A six-rotor inspection drone needs a removable rain cover over electronics and wiring that rise 105 mm above a floor plate 644 mm long and, at the side arms, 489 mm wide. From the plate's top face and the drone's centre, which lies 12.5 mm behind the middle of the plate's length, six level 45 mm arm tubes run 25 mm up, each with a collar whose M4 threads face up and to both sides, 28.7 mm from the tube's axis; the collars stand 236 mm to either side, and 127 mm aside by 281 mm ahead or behind, where the tubes point 36° off fore-and-aft. The cover takes a flush 80 × 228 × 1.2 mm hatch with a 1.5 mm foam seal, centred 14 mm ahead, a 52 mm wide nose camera housing 55 mm high, 8 mm sockets on both flanks 184 mm ahead, a 20 mm sensor port on the left 76 mm ahead, a 16 mm button at the tail, an indicator panel whose 48 × 18 mm well sinks into the top 218 mm ahead, and air vents on top and along both sides. Gutters and ducts, glued in under the vents, drain their rain, and grilles cover the side ones. The cover lives in sun and rain from -10 to 40 °C, 200 a year.

Sun and rain point to ASA, and a thin shell of this size with six arm roots suits injection moulding. The wall is 2.1 mm. Over each collar stands a hood of 31 mm radius, which leaves 0.2 mm round the collar's lobes and takes its three screws through 5 mm holes. The hoods blend into the hull with a 2 mm radius. Their flanks and mouths lean 4°, so the mould opens straight up and down. Each end wall has a notch, open below and 1 mm clear of the tube, so the canopy drops over fitted arms.

The hatch lies in a seat 1.2 mm deep. Its foam sits in a 1 mm groove and is squeezed by 0.5 mm. A bridge between the two hatch openings carries the sprue, and an 8 mm drill removes its stub. The holes in flanks, tail and hoods are drilled in a jig, which saves slides in the mould.

CAD program (FreeCAD, mm):

```python
"""Canopy. The drone's centre is x = y = 0 and the plate's top face z = 545; the nose points to -y, the left side to +x."""

import math
import FreeCAD as App
import Part
from FreeCAD import Vector

ROTORS = [(-60, -54, 30, 1), (-120, -126, -41, -1), (180, 180, -80, 1), (120, 126, 27, -1), (60, 54, -48, 1), (0, 0, -83, -1)]
MOTOR_RADIUS, ARM_Z = 600, 570
SIDE_ARMS = (2, 5)
ARM_D = 45
HOOD_MOUTH = (284, 353)
HOOD_R, HOOD_LENGTH, HOOD_RIM, HOOD_BLEND, DRAFT, COLLAR_SETBACK = 31, 90, 1, 2, 4, 11
COLLAR_SCREWS = (DRAFT, 90, 180 - DRAFT)
HULL_PLAN = [((0, -338), (0, -324), (0, -200)), ((33, -335), (30, -320), (22, -198)), ((60, -320), (54, -305), (40, -189)),
             ((81, -288), (74, -277), (51, -171)), ((107, -255), (96, -243), (57, -149)), ((132, -218), (116, -204), (60, -124)),
             ((145, -168), (128, -158), (62, -96)), ((163, -112), (136, -106), (63, -66)), ((193, -64), (141, -62), (63, -40)),
             ((217, -30), (144, -29), (63, -20)), ((223, 0), (146, 0), (63, -2)), ((217, 30), (148, 29), (63, 16)),
             ((196, 64), (150, 62), (62, 34)), ((175, 112), (152, 110), (61, 54)), ((165, 168), (151, 164), (58, 74)),
             ((149, 221), (136, 213), (53, 92)), ((118, 260), (108, 250), (45, 106)), ((82, 290), (75, 277), (34, 115)),
             ((43, 308), (39, 294), (18, 120)), ((0, 313), (0, 299), (0, 122))]
HULL_ROWS = [(542, 0, 0, 0), (560, 1, 0, 0), (578, 2, 0, 0), (595, 3, 0, 0), (604, 3, 0.16, 0), (608, 2, 0.55, 0), (614, 1, 0.94, 0),
             (631, 0, 1, 0.08), (650, 0, 1, 0.22), (668, 0, 1, 0.43), (680, 0, 1, 0.7), (685, 0, 1, 1)]
SKIRT_Z, CROWN_Z, HULL_WALL = HULL_ROWS[0][0], HULL_ROWS[-1][0], 2.1
HATCH_W, HATCH_L, HATCH_Y, HATCH_R, HATCH_T, HATCH_LEDGE = 80, 228, -14, 14, 1.2, 9
HATCH_SCREWS = [(x, HATCH_Y + y) for x in (-35, 35) for y in (-62, 62)]
SPRUE_D = 6
BUTTON_D = 16
GASKET_W = 2
GASKET_GROOVE = 1
TOP_SLOTS, TOP_SLOT_Y, TOP_SLOT_PITCH, TOP_SLOT_W, TOP_SLOT_X, TOP_SLOT_RAKE = 6, -88, 24, 15, (80, 106), 8
GRILLE_SILL = 619
GRILLE_WINDOWS = [[(106, -205), (116, -160), (124, -112), (132, -112), (124, -160), (112, -205)], [(126, -96), (131, -20), (141, -20), (134, -96)],
                  [(132, -4), (136, 70), (146, 70), (142, -4)], [(136, 86), (140, 150), (145, 150), (146, 86)]]  # under the grille
STATUS_Y = -218
STATUS_W = 44
STATUS_L = 14
STATUS_Z = 671
NOSE_W = 52
NOSE_Y = -328
NOSE_TOP = 600
PORT_Y = -76
PORT_HOLE = 20
LEAD_Y = -184
LEAD_HOLE = 8
CLEAR = {3: 3.4, 4: 4.5, 5: 5.5}
PILOT = 2.3
UP = Vector(0, 0, 1)


def polar(radius, angle):
    return radius * math.cos(math.radians(angle)), radius * math.sin(math.radians(angle))


def shift(x, y, z):
    return App.Placement(Vector(x, y, z), App.Rotation())


def turn(axis, angle):
    return App.Placement(Vector(0, 0, 0), App.Rotation(axis, angle))


ARMS = [shift(*polar(MOTOR_RADIUS, bearing), ARM_Z) * turn(UP, heading) for bearing, heading, _, _ in ROTORS]
SIDE = [k in SIDE_ARMS for k in range(6)]
COLLARS = [arm * shift(-HOOD_MOUTH[side] - COLLAR_SETBACK, 0, 0) for arm, side in zip(ARMS, SIDE)]
HOOD_SCREWS = [collar * turn(Vector(1, 0, 0), angle - 90) * shift(0, 0, HOOD_R) for collar in COLLARS for angle in COLLAR_SCREWS]


def hull_stations():
    """Skirt, foot and crown all round the hull, and the skirt's inward direction."""
    plan = [[Vector(*p) for p in station] for station in HULL_PLAN]
    plan += [[Vector(-p.x, p.y, 0) for p in station] for station in plan[-2:0:-1]]
    return [(*station, UP.cross(plan[(i + 1) % len(plan)][0] - plan[i - 1][0]).normalize()) for i, station in enumerate(plan)]


def faired(rows):
    """The rows, rounded into a smooth run of three sections a row."""
    beyond = lambda end, near: [2 * a - b for a, b in zip(end, near)]
    rows = [beyond(*rows[:2]), *rows, beyond(*rows[:-3:-1])]
    weights = lambda t: ((1 - t) ** 3, 3 * t**3 - 6 * t**2 + 4, 3 * (t + t**2 - t**3) + 1, t**3)
    spots = [(k, step / 3) for k in range(len(rows) - 3) for step in range(3)] + [(len(rows) - 4, 1)]
    return [[sum(w * v for w, v in zip(weights(t), column)) / 6 for column in zip(*rows[k:k + 4])] for k, t in spots]


def closed_curve(points):
    curve = Part.BSplineCurve()
    curve.interpolate(Points=points, PeriodicFlag=True, Parameters=[float(k) for k in range(len(points) + 1)])
    return Part.Wire([curve.toShape()])


def hull_skin(offset=0):
    """The hull as one loft through level sections, grown or shrunk by offset."""
    stations = hull_stations()
    grid = [[skirt + inward * lean + (foot - skirt) * a + (crown - foot) * b + Vector(0, 0, z) for skirt, foot, crown, inward in stations]
            for z, lean, a, b in faired(HULL_ROWS)]
    sections = []
    for k, row in enumerate(grid):
        below, above = grid[max(k - 1, 0)], grid[min(k + 1, len(grid) - 1)]
        points = [p + (row[(i + 1) % len(row)] - row[i - 1]).cross(above[i] - below[i]).normalize() * offset for i, p in enumerate(row)]
        if k in (0, len(grid) - 1):
            points = [Vector(p.x, p.y, CROWN_Z + offset if k else SKIRT_Z + min(offset, 0)) for p in points]
        sections.append(closed_curve(points))
    return Part.makeLoft(sections, True, False, False, 8)


HULL = hull_skin()


def way_out(start, direction):
    """The point where a ray from inside leaves the hull, and the outward normal there."""
    inside = HULL.common(Part.makeLine(start, start + direction * 500))
    point = max((v.Point for v in inside.Vertexes), key=lambda p: (p - start).Length)
    skin = max(HULL.Faces, key=lambda face: face.Area)
    return point, skin.normalAt(*skin.Surface.parameter(point))


def on_skirt(y, side=1):
    """A point on the skirt at the arms' height, and its outward direction."""
    point, normal = way_out(Vector(0, y, ARM_Z), Vector(1, 0, 0))
    return Vector(side * point.x, point.y, point.z), Vector(side * normal.x, normal.y, normal.z)


def on_tail():
    point, normal = way_out(Vector(0, 0, ARM_Z), Vector(0, 1, 0))
    return Vector(0, point.y, point.z), Vector(0, normal.y, normal.z).normalize()


def arch(radius, bottom, start, end):
    """Round on top with drafted sides, along x, about an arm's axis."""
    across, up = polar(radius, DRAFT)
    foot = across + (up - bottom) * math.tan(math.radians(DRAFT))
    right, left = Vector(start, across, up), Vector(start, -across, up)
    top = Part.Arc(right, Vector(start, 0, radius), left).toShape()
    sides = Part.makePolygon([left, Vector(start, -foot, bottom), Vector(start, foot, bottom), right])
    return Part.Face(Part.Wire([top, *sides.Edges])).extrude(Vector(end - start, 0, 0))


def half_space(x, direction):
    """All of a hood that lies beyond a plane through its axis at x."""
    return Part.makeCylinder(200, 200, Vector(x, 0, 0), direction)


def hoods(inset=0, notch=False):
    """The six hoods over the arm roots, or the notches for the tubes in their end walls."""
    if notch:
        hood = arch(ARM_D / 2 + 1, SKIRT_Z - ARM_Z - 1, -HULL_WALL - 3, 3)
    else:
        hood = arch(HOOD_R - inset, SKIRT_Z - ARM_Z - inset / 2, -HOOD_LENGTH + inset, 3)
    if not inset:  # the rim round the mouth
        rim = arch(HOOD_R + HOOD_RIM, SKIRT_Z - ARM_Z, -HOOD_LENGTH, 3).common(half_space(-5, Vector(1, 0, -0.02)))
        hood = hood.fuse(rim).removeSplitter()
    across, up = polar(1, DRAFT)
    hood = hood.cut(half_space(-inset, Vector(across, 0, up))).Solids[0]
    if inset > 0:
        mouth = max(hood.Faces, key=lambda face: face.CenterOfMass.x)
        hood = hood.makeFillet(HULL_WALL / 2, sorted(mouth.Edges, key=lambda edge: edge.CenterOfMass.z)[1:])
    return [hood.transformed((arm * shift(-HOOD_MOUTH[side], 0, 0)).toMatrix()) for arm, side in zip(ARMS, SIDE)]


def nose_notch():
    outline = [(-NOSE_W / 2 - 3, SKIRT_Z - 1), (NOSE_W / 2 + 3, SKIRT_Z - 1), (NOSE_W / 2 + 0.5, NOSE_TOP + 1), (-NOSE_W / 2 - 0.5, NOSE_TOP + 1)]
    points = [Vector(x, NOSE_Y + 8, z) for x, z in outline]
    return Part.Face(Part.makePolygon(points + points[:1])).extrude(Vector(0, -30, 0))


def polygon(points, grow=0):
    """A counterclockwise polygon with its sides moved outward."""
    points = [Vector(*p) for p in points]
    normals = [(p - points[i - 1]).cross(UP).normalize() for i, p in enumerate(points)]
    corners = []
    for i, p in enumerate(points):
        before, after = normals[i], normals[(i + 1) % len(points)]
        corners.append(p + (before + after) * (grow / (1 + before.dot(after))))
    return Part.makePolygon(corners + corners[:1])


def rounded(width, length, radius, y, grow=0):
    """A rectangle with round corners, with its sides moved outward."""
    x, v = width / 2 - radius, length / 2 - radius
    centres = [(x, y + v), (-x, y + v), (-x, y - v), (x, y - v)]
    arcs = [Part.makeCircle(radius + grow, Vector(*c), UP, 90 * k, 90 * k + 90) for k, c in enumerate(centres)]
    edges = []
    for k, arc in enumerate(arcs):
        edges += [arc, Part.makeLine(arc.Vertexes[-1].Point, arcs[(k + 1) % 4].Vertexes[0].Point)]
    return Part.Wire(edges)


def punch(outline, bottom, height, draft=3):
    """An opening that widens upward from its outline, which is a function of the growth."""
    lower = outline(0).translated(Vector(0, 0, bottom))
    upper = outline(height * math.tan(math.radians(draft))).translated(Vector(0, 0, bottom + height))
    return Part.makeLoft([lower, upper], True, True)


def hatch_outline(grow=0):
    return rounded(HATCH_W, HATCH_L, HATCH_R, HATCH_Y, grow)


def gasket_band(grow, height):
    outer, inner = [Part.Face(hatch_outline(g)).extrude(Vector(0, 0, height)) for g in (grow - 0.3, -0.3 - GASKET_W - grow)]
    return outer.cut(inner)


def canopy_ledge():
    """Under the hatch: its ledge and the bosses for its screws."""
    ledge = punch(lambda grow: hatch_outline(3 + grow), CROWN_Z - HATCH_T - HULL_WALL - 0.4, HATCH_T + 1)
    return [ledge, *[Part.makeCone(3, 3.3, 8, Vector(x, y, CROWN_Z - 11)) for x, y in HATCH_SCREWS]]


def canopy_openings():
    """Vents, the indicator window and the hatch's seat."""
    inner, outer = TOP_SLOT_X
    cuts = []
    for s in (1, -1):
        for window in GRILLE_WINDOWS:
            points = [(s * x, y) for x, y in window][::-s]
            cuts.append(punch(lambda grow: polygon(points, grow), GRILLE_SILL - 6, 45))
        for y in (TOP_SLOT_Y + k * TOP_SLOT_PITCH for k in range(TOP_SLOTS)):
            slot = [(inner, y + TOP_SLOT_RAKE), (outer, y), (outer, y + TOP_SLOT_W), (inner, y + TOP_SLOT_W + TOP_SLOT_RAKE)]
            points = [(s * x, v) for x, v in slot][::s]
            cuts.append(punch(lambda grow: polygon(points, grow), CROWN_Z - 25, 26))
    x, y = (STATUS_W + 5) / 2, (STATUS_L + 5) / 2
    status = [(-x, STATUS_Y - y), (x, STATUS_Y - y), (x, STATUS_Y + y), (-x, STATUS_Y + y)]
    cuts.append(punch(lambda grow: polygon(status, grow), STATUS_Z, 16))
    cuts.append(punch(lambda grow: hatch_outline(0.3 + grow), CROWN_Z - HATCH_T, HATCH_T + 1))
    cuts.append(gasket_band(0.3, GASKET_GROOVE + 0.5).translated(Vector(0, 0, CROWN_Z - HATCH_T - GASKET_GROOVE)))
    for s in (1, -1):  # two openings with a bridge between them
        size = (HATCH_W - 2 * HATCH_LEDGE - 2, HATCH_L / 2 - 2 * HATCH_LEDGE, 6)
        cuts.append(punch(lambda grow: rounded(*size, HATCH_Y + s * HATCH_L / 4, grow), CROWN_Z - 5, 4))
    cuts += [Part.makeCylinder(PILOT / 2, 11, Vector(x, y, CROWN_Z - 12)) for x, y in HATCH_SCREWS]
    return cuts


def hooded_hull(inset=0):
    """The hull with the six hoods blended into it."""
    hull = hull_skin(-inset).multiFuse(hoods(inset)).removeSplitter().Solids[0]
    skin = max(hull.Faces, key=lambda face: face.Area)
    edges = [edge for edge in skin.Edges if SKIRT_Z + 1 < edge.CenterOfMass.z < ARM_Z + HOOD_R + 1]
    return hull.makeFillet(HOOD_BLEND + inset, edges)


def canopy_bores():
    """The last takes the sprue off the bridge."""
    places = [*[((p.Base, p.Rotation.multVec(UP)), CLEAR[4] + 0.5) for p in HOOD_SCREWS],
              (on_skirt(PORT_Y), PORT_HOLE), (on_skirt(LEAD_Y), LEAD_HOLE), (on_skirt(LEAD_Y, -1), LEAD_HOLE),
              (on_tail(), BUTTON_D + 0.5), ((Vector(0, HATCH_Y, CROWN_Z - 0.5), UP), SPRUE_D + 2)]
    return [Part.makeCylinder(d / 2, 4.5, point + normal, normal * -1) for (point, normal), d in places]


canopy_room = hooded_hull(HULL_WALL).cut(canopy_ledge())
canopy = hooded_hull().cut(canopy_room)
canopy = canopy.cut([*hoods(-1, notch=True), nose_notch(), *canopy_openings()])
canopy = canopy.cut(canopy_bores())

result = canopy
Part.show(result)
```
